Design the sliding jaw of a small air gripper, 3,000 a year, which carries a customer's finger and is driven both ways by a sinking and rising wedge. Take the datum on the sole under the gripping face, x outward, z up, jaws open: the guide's T-slot is 14.4 x 7.5 mm with an 8 mm neck up to z = 10.5 and ends at x = 14.5; the finger needs a post 5 mm thick, 8 wide and 15 high from there, with M3 holes at z = 21.5 and 14.5; the wedge's rib is 2.5 mm thick and 7.6 wide on a 3 mm web, its inner face passes (-5.74, 9.5) and runs down and outward at 30° from vertical, and 2.45 mm is free behind it. The jaw travels 4 mm inward, where the opposite jaw's half begins at x = -3.5, and may meet 175 N up to 20 mm above the guide.

The foot runs from 2.8 mm inside the gripping face to 9 mm behind the post. That 16.8 mm resists tipping, stays inside the guide when open and clears the other jaw when shut. Foot and neck have 0.04 mm of play in height and width; the foot's sides stand clear, so only the neck guides sideways.

A slanted T-slot, 2.6 mm thick and 8.2 mm wide, takes the rib with 0.1 mm of play. The two hooks left behind it pull the jaw shut, and a 3.4 mm slit between them passes the web. The hooks' thin tips are blunted.

It is milled from 16MnCr5 flat bar, with the T-slot cut to size on an angle plate, then case-hardened except for the post, which keeps the M3 threads tough. The running faces are ground and the whole is phosphated. At 175 N and 20 mm, the post sees 175 x 16 / 20 = 140 MPa across its lower hole.

The part in FreeCAD (millimetres):

```python
"""Jaw. Origin under the gripping face, on the sole; +x opens."""

import math

import FreeCAD as App
import Part
from FreeCAD import Vector

PLAY = 0.04  # ground running fits, taken off the inner piece
LEAD_IN = 0.3
SINK = {3: 3.5, 4: 4.5, 5: 5.4}  # countersinks of the tapped holes
GUIDE_H = 15.5
FLOOR_T = 5
SLOT_H = 7.5
NECK_W = 8
OPEN_GAP = 15
POST_T, POST_H, LEDGE, TAIL = 5, 15, 2.8, 9
FOOT_W, JAW_EDGE, POST_EDGE = 14.2, 0.35, 0.2
FINGER_M, FINGER_PITCH, FINGER_TOP = 3, 7, 4
WEDGE_ANGLE = 30  # from vertical
WEDGE_SUNK = 1
RIB_X = 1.7
RIB_T = 2.6
GROOVE_W = 2.4
RIB_SLOT_W, WEB_SLOT_W = 8.2, 3.4
HOOK_TRIM, HOOK_TRIM_W = 0.5, 3.2  # blunts the hooks' tips
JAW_H = GUIDE_H - FLOOR_T
FINGER_HOLES = [JAW_H + POST_H - FINGER_TOP - k * FINGER_PITCH for k in range(2)]
HOOK_POINT = Vector(RIB_X - OPEN_GAP / 2, 0, JAW_H - WEDGE_SUNK)  # in the jaw: on the face that the rib pulls on
HOOK_TIP = (-LEDGE - HOOK_POINT.x) / math.sin(math.radians(WEDGE_ANGLE)) + HOOK_TRIM  # from there down the slope
TOL = 0.01

length, neck = LEDGE + POST_T + TAIL, NECK_W - PLAY

# Foot and neck; their chamfers lead the jaw into the T-slot
foot = Part.makeBox(length, FOOT_W, SLOT_H - PLAY, Vector(-LEDGE, -FOOT_W / 2, 0))
foot = foot.makeChamfer(LEAD_IN, foot.Edges)
upper = Part.makeBox(length, neck, JAW_H - SLOT_H / 2, Vector(-LEDGE, -neck / 2, SLOT_H / 2))
long_edges = [e for e in upper.Edges
              if e.CenterOfMass.z > JAW_H - TOL and abs(e.CenterOfMass.y) > neck / 2 - TOL]
upper = upper.makeChamfer(JAW_EDGE, long_edges)
front_edge = [e for e in upper.Edges
              if e.CenterOfMass.z > JAW_H - TOL and e.CenterOfMass.x < -LEDGE + TOL]
upper = upper.makeChamfer(LEAD_IN, front_edge)
jaw = foot.fuse(upper).removeSplitter()

# Post, flush with the neck's sides, with the finger's two M3 holes
post = Part.makeBox(POST_T, neck, POST_H, Vector(0, -neck / 2, JAW_H))
upright_edges = [e for e in post.Edges if abs(e.CenterOfMass.z - JAW_H - POST_H / 2) < TOL]
post = post.makeChamfer(JAW_EDGE, upright_edges)
top_edges = [e for e in post.Edges if e.CenterOfMass.z > JAW_H + POST_H - TOL]
post = post.makeChamfer(POST_EDGE, top_edges)
post_root = Part.makeBox(POST_T, neck, JAW_H - SLOT_H, Vector(0, -neck / 2, SLOT_H))
jaw = jaw.fuse(post_root).fuse(post).removeSplitter()
sink_r = SINK[FINGER_M] / 2
for z in FINGER_HOLES:
    jaw = jaw.cut(Part.makeCylinder(FINGER_M / 2, POST_T, Vector(0, 0, z), Vector(1, 0, 0)))
    for x, inward in ((0, Vector(1, 0, 0)), (POST_T, Vector(-1, 0, 0))):
        jaw = jaw.cut(Part.makeCone(sink_r, 0, sink_r, Vector(x, 0, z), inward))

# Slanted T-slot for the wedge's rib, behind two hooks
# Drawn upright at the hook point (x off the slope, z up the slope), then tilted
slope = App.Placement(HOOK_POINT, App.Rotation(Vector(0, 1, 0), -WEDGE_ANGLE))
rib_slot = Part.makeBox(RIB_T, RIB_SLOT_W, 2 * length, Vector(0, -RIB_SLOT_W / 2, -length))
web_slot = Part.makeBox(RIB_T + GROOVE_W, WEB_SLOT_W, 2 * length, Vector(-GROOVE_W, -WEB_SLOT_W / 2, -length))
t_slot = rib_slot.fuse(web_slot).removeSplitter()
jaw = jaw.cut(t_slot.transformed(slope.toMatrix()))

x = -GROOVE_W / 2
y = (RIB_SLOT_W - HOOK_TRIM_W) / 2
low, high = -HOOK_TIP, HOOK_TRIM_W - HOOK_TIP
middle = (low + high) / 2
trim = Part.Wire([
    Part.LineSegment(Vector(x, -y, low), Vector(x, y, low)).toShape(),
    Part.Arc(Vector(x, y, low), Vector(x, RIB_SLOT_W / 2, middle), Vector(x, y, high)).toShape(),
    Part.LineSegment(Vector(x, y, high), Vector(x, -y, high)).toShape(),
    Part.Arc(Vector(x, -y, high), Vector(x, -RIB_SLOT_W / 2, middle), Vector(x, -y, low)).toShape(),
])
hook_trim = Part.Face(trim).extrude(Vector(GROOVE_W, 0, 0))
jaw = jaw.cut(hook_trim.transformed(slope.toMatrix()))

result = jaw.removeSplitter()
Part.show(result)
```
